- 10 inch propeller for a heavy-lift quadcopter, turning clockwise seen from above and pulling upward.
- 39 N of thrust with 0.69 N m, at about 14,000 rpm; it must bear 42 N.
- It sits on a flat metal seat 14 mm across, on a 5 mm shaft. Above the seat the M5 thread starts at 5.5 mm and the shaft ends at 16 mm.
- A flanged nut, 12.5 mm across and 6.5 mm high, clamps it; friction carries the torque.
- The nearest fixed part at blade height is 130 mm from the axis. The supporting arm lies 31 mm below the seat. Under a rear propeller's disc there is also the end of an antenna, 4 mm below the seat and 95 mm or more from the axis.
- Used outdoors, often broken, and replaced by the pilot.
- 6,000 a year plus spares.

A twisted blade in these numbers, and cheap enough to break, means injection moulding. Glass-filled nylon gives the stiffness. Three blades share the thrust at 14 N each, within a diameter of 254 mm.

The hub is 16 mm across and 8 mm high. That covers the start of the thread and lets the nut engage fully with 1.5 mm of shaft to spare. Three pockets from below, between the blades, leave walls near 1.5 mm beside them. Under each blade root the hub stays solid, 5.4 mm from bore to outside, and can sink or hide a void there. So the mould must be gated at the hub and packed until the gate freezes, and the first mouldings cut open at the roots.

From 64 mm outward the blade angle gives a pitch of 155 mm. At 14,000 rpm a pitch of 127 mm would give only 32 to 34 N by my estimate, 5 to 7 N short of the 39 N needed. Summed in rings by blade-element and momentum theory, the three blades now give 8.3 N inside 64 mm, 10.5 N from there to 85 mm, 12.1 N to 106 mm and 10.3 N to the tip. That is 41 N, or 39 N at the low end of the same spread. Driving the air down takes 810 W and the blades' drag about 160 W, together 0.66 N m of the 0.69. I ask the designer of the anticlockwise propeller for the same blade angles, so that all four rotors pull alike.

Thickness falls from 4 mm at the root to 1.4 mm at 106 mm radius, and each edge has a 0.7 mm land where the mould parts.

The blades rise outward by 1.5 degrees. When spinning, their own pull tries to flatten them and so cancels much of the bending from thrust. A 0.9 mm blend eases the root into the hub. Root fatigue and thrust are still to be tested. Near 64 mm radius the blade works close to stall, which could cost some of the thrust, so before the mould is cut a sample must show 39 N within 0.69 N m.

The part in FreeCAD (millimetres):

```python
"""Propeller CW."""

import math
import FreeCAD as App
import Part
from FreeCAD import Vector

PROP_D, BLADES, PROP_HUB_D, PROP_HUB_H, PROP_BORE = 254, 3, 16, 8, 5.1
EDGE_LAND, CAMBER, BLADE_TIP_R, PROP_DRAFT, ROOT_BLEND, HUB_EDGE_R = 0.7, 0.025, 6, 0.6, 0.9, 0.5
BLADE_Z, CONING, CENTROID = 3.6, 1.5, 0.43  # the sections' centroids lie on a rising line, so that a blade's own pull cancels the bending by its thrust
HUB_POCKET_AT, HUB_POCKET_D, HUB_POCKET_H = 5.3, 2.4, 5
BLADE_ROWS = [  # radius, width in plan, leading edge ahead of the radial line, thickness, angle; from 64 outward the angle gives a pitch of 155, for 39 N
    (4, 10, 4.8, 4, 17), (11, 11, 5.5, 4, 19), (20, 14.5, 7, 3.5, 23), (31, 19, 8.5, 2.8, 22), (46, 21.5, 10, 2.3, 22),
    (64, 21, 10, 2, 21.1), (85, 18.5, 9.5, 1.7, 16.2), (106, 13.5, 7.2, 1.4, 13.1), (128, 6.5, 3.2, 1.1, 10.9)]
BLADE_STATIONS = 25
ORIGIN, UP = Vector(0, 0, 0), Vector(0, 0, 1)


def blade_stations():
    """The blade's rows at even steps, on smooth curves through the given ones."""
    rates = [[(v - u) / (b[0] - a[0]) for u, v in zip(a, b)] for a, b in zip(BLADE_ROWS, BLADE_ROWS[1:])]
    slopes = [rates[0], *([2 * p * q / (p + q) if p * q > 0 else 0 for p, q in zip(a, b)] for a, b in zip(rates, rates[1:])), rates[-1]]
    root, tip, stations = BLADE_ROWS[0][0], BLADE_ROWS[-1][0], []
    for n in range(BLADE_STATIONS):
        radius = root + (tip - root) * n / (BLADE_STATIONS - 1)
        k = sum(row[0] < radius for row in BLADE_ROWS[1:-1])
        step = BLADE_ROWS[k + 1][0] - BLADE_ROWS[k][0]
        t = (radius - BLADE_ROWS[k][0]) / step
        stations.append([(1 - t) ** 2 * ((1 + 2 * t) * a + t * step * p) + t * t * ((3 - 2 * t) * b + (t - 1) * step * q)
                         for a, b, p, q in zip(BLADE_ROWS[k], BLADE_ROWS[k + 1], slopes[k], slopes[k + 1])])
    return stations


def mean_line(row, share):
    """A point of a blade's mean surface; share runs from 0 at the leading edge to 1 at the trailing edge."""
    radius, width, lead, _, angle = row
    rise = (CENTROID - share) * math.tan(math.radians(angle)) + 4 * CAMBER * (share * (1 - share) - CENTROID * (1 - CENTROID))
    return Vector(radius, lead - share * width, BLADE_Z + radius * math.tan(math.radians(CONING)) + rise * width)


def blade_section(row):
    """An aerofoil with a small land at each edge, where the mould parts."""
    shares = (0, 0.08, 0.3, 0.55, 0.8, 1)
    fullness = (0, 0.6, 1, 0.85, 0.42, 0)
    upper, lower = [[mean_line(row, s) + Vector(0, 0, way * (EDGE_LAND + f * (row[3] - EDGE_LAND)) / 2) for s, f in zip(shares, fullness)] for way in (1, -1)]
    top, bottom = Part.BSplineCurve(), Part.BSplineCurve()
    top.interpolate(Points=upper, Parameters=list(shares))
    bottom.interpolate(Points=lower[::-1], Parameters=[1 - s for s in shares[::-1]])
    return Part.Wire([top.toShape(), Part.LineSegment(upper[-1], lower[-1]).toShape(),
                      bottom.toShape(), Part.LineSegment(lower[0], upper[0]).toShape()])


def hub_cores():
    """The bore, and pockets from below between the blades."""
    bore = Part.makeCylinder(PROP_BORE / 2, PROP_HUB_H)
    pocket = Part.makeCone(HUB_POCKET_D / 2, HUB_POCKET_D / 2 - 0.1, HUB_POCKET_H, Vector(HUB_POCKET_AT, 0, 0))
    pockets = [pocket.rotated(ORIGIN, UP, (180 + 360 * n) / BLADES) for n in range(BLADES)]
    return Part.makeCompound([bore, *pockets])


def make_propeller_ccw():
    grow = PROP_HUB_H * math.tan(math.radians(PROP_DRAFT))
    blade = Part.makeLoft([blade_section(row) for row in blade_stations()], True, False, False, 8)

    # rounds the tip
    tip_centre = Vector(PROP_D / 2 - BLADE_TIP_R, 0, 0)
    tip = Part.makeBox(2 * BLADE_TIP_R - 1, 4 * BLADE_TIP_R, 2 * PROP_HUB_H,
                       Vector(PROP_D / 2 - BLADE_TIP_R + 0.5, -2 * BLADE_TIP_R, 0))
    round_tip = Part.makeCylinder(BLADE_TIP_R, 2 * PROP_HUB_H, tip_centre)
    round_tip = round_tip.rotated(tip_centre, UP, 180)  # keeps the seam off the blade
    blade = blade.cut(tip.cut(round_tip))

    prop = Part.makeCone(PROP_HUB_D / 2, PROP_HUB_D / 2 - grow, PROP_HUB_H)
    prop = prop.rotated(ORIGIN, UP, 180 / BLADES)  # the seam lies between two blades
    prop = prop.makeFillet(HUB_EDGE_R, [e for e in prop.Edges if e.CenterOfMass.z > PROP_HUB_H - 0.1])
    prop = prop.fuse([blade.rotated(ORIGIN, UP, 360 * n / BLADES) for n in range(BLADES)])

    # the long edges of each blade's root, above and below
    hub = [f for f in prop.Faces if isinstance(f.Surface, Part.Cone)][0]
    roots = [e for e in hub.Edges if isinstance(e.Curve, Part.BSplineCurve) and e.Length > 3 * EDGE_LAND]
    prop = prop.makeFillet(ROOT_BLEND, roots)
    return prop.cut(hub_cores())


result = make_propeller_ccw().mirror(ORIGIN, Vector(0, 1, 0))
Part.show(result)
```
